A machine head slides up and down a column on two rails, and the rails above it must be kept from coolant and chips. Design the cover that rides on the head. Measure from the top face of the head's back plate, and from its rear plane. Three M5 threads lie in that top face, 18 mm before the rear plane, at the middle and 130 mm to each side. Behind the rear plane, the rails' tops lie at 14 mm (rails 23 wide, 130 each side), the screw's motor mount at 11 and the column at 36. With the head lowest, the roof is 373 mm above the top face, and the cover must still pass through it. A cable chain with 78 mm wide clamps rises 128 mm right of the middle, from 28 before to 7 behind the rear plane; its cables join that line 115 mm up. The chain's end is screwed to a mast, a sheet channel 94 mm wide that stands before it up to 290 mm above the top face; the mast's sides reach back to 6 mm before the rear plane, and its window for the cables is 60 wide, from 20 to 140 mm up. The head's oil line, 4 mm thick, rises behind the cover and crosses forward to the chain about 140 mm up. 400 a year.

The cover has to outreach the roof at the bottom of the stroke, so it stands 405 mm above the head's face, 32 more than the roof needs. It is 2 mm stainless sheet, laser cut and bent: it lives in coolant and has no paint to lose.

The main sheet is 370 mm wide, with its back 2 mm before the rear plane. That leaves 13 mm to the motor mount and 16 to the rails. Both sides turn back 28 mm, 10 past the rails' tops, and shield that much of the rails from the side; 12 mm remain to the column, and through this gap spray can still reach the lower 12 mm of the rails. Before the cover is made, the flanges must be deepened to 35 mm. That leaves 5 mm to the column, more than the 3.5 by which half a degree in the foot's bend moves the top, and only the rails' plain foot, below the ball tracks, then lies open. These flanges also stiffen a sheet that is held only at its foot, where a forward flange takes the three screws.

The chain crosses the sheet's plane, so a notch 82 mm wide runs from 110 mm above the foot to the free end. It clears the clamps by 2 mm each side and, being open at the top, lets the chain be fitted from above after the cover.

The notch lies right before the right rail. The mast shields the rail up to 290 mm, save at its window, but from there to the roof, 83 mm with the head lowest, only the open chain does, and coolant and chips can get through. So the mast must be made 115 mm taller, level with the cover's top, and its window must end at 110 mm, where the notch begins; the cables pass through it below 90. The mast then overlaps the notch by 6 mm on each side all the way up, 2 mm before the sheet. The notch can't be closed from behind: the oil line comes through it, and the screws of the chain's end and clamp are driven from there.

The part in FreeCAD (millimetres); this model still has the 28 mm flanges and doesn't include the mast:

```python
"""Z top cover. It stands on the head and runs out through the roof; the cable chain rises in its notch.
Drawn foot up: z points down, with the head's top face at z = 90; x points to the left; y points to the rear, with the rear plane at y = 529."""

import FreeCAD as App
import Part
from FreeCAD import Vector

SPINDLE_Y = 765  # spindle axis
Z_BED = 1330
SHEET = 2
CLEARANCE = {5: 5.5}


def folded(section, run):
    """A sheet with one bend and an inside radius of one thickness. section: start, corner and end of its outside, then end, corner and start of its inside."""
    sheet = Part.Face(Part.makePolygon(section + section[:1])).extrude(run)
    for corner, radius in ((section[1], 2 * SHEET), (section[4], SHEET)):
        middle = corner + run * 0.5
        sheet = sheet.makeFillet(radius, [e for e in sheet.Edges if (e.CenterOfMass - middle).Length < 1e-3])
    return sheet


BLOCK_H = 36
HEAD_BACK = Z_BED - BLOCK_H - SPINDLE_Y
PLATE_UNDER = 90
Z_COVER_END = -315
CHAIN_X = 128

HALF_WIDTH = 185
SETBACK = 2 * SHEET
RELIEF = SETBACK + 1
LAP = SETBACK + 0.5  # the flanges reach a little into the flat sheet
FACE = HEAD_BACK - 4
INSIDE = FACE + SHEET
TOP = PLATE_UNDER - SHEET

flat = Part.makeBox(2 * (HALF_WIDTH - SETBACK), SHEET, TOP - SETBACK - Z_COVER_END, Vector(SETBACK - HALF_WIDTH, FACE, Z_COVER_END))

# side flanges
z0 = Z_COVER_END + RELIEF
right = folded(
    [
        Vector(HALF_WIDTH - LAP, FACE, z0),
        Vector(HALF_WIDTH, FACE, z0),
        Vector(HALF_WIDTH, FACE + 28, z0),
        Vector(HALF_WIDTH - SHEET, FACE + 28, z0),
        Vector(HALF_WIDTH - SHEET, INSIDE, z0),
        Vector(HALF_WIDTH - LAP, INSIDE, z0),
    ],
    Vector(0, 0, TOP - RELIEF - z0),
)
left = right.mirror(Vector(0, 0, 0), Vector(1, 0, 0))

# end flange, bent the other way
x0 = RELIEF - HALF_WIDTH
end = folded(
    [
        Vector(x0, INSIDE, TOP - LAP),
        Vector(x0, INSIDE, PLATE_UNDER),
        Vector(x0, FACE - 22, PLATE_UNDER),
        Vector(x0, FACE - 22, TOP),
        Vector(x0, FACE, TOP),
        Vector(x0, FACE, TOP - LAP),
    ],
    Vector(-2 * x0, 0, 0),
)

cover = flat.multiFuse([right, left, end]).removeSplitter()

# clearance holes
holes = [Part.makeCylinder(CLEARANCE[5] / 2, 10, Vector(x, HEAD_BACK - 18, TOP)) for x in (-130, 0, 130)]

# notch for the cable chain, open at the far end
notch = Part.makeBox(82, 4, -20 - (Z_COVER_END - 10), Vector(-CHAIN_X - 41, FACE, Z_COVER_END - 10))
notch = notch.makeFillet(6, [e for e in notch.Edges if e.BoundBox.YLength > 1])

result = cover.cut(holes + [notch]).removeSplitter()
Part.show(result)
```
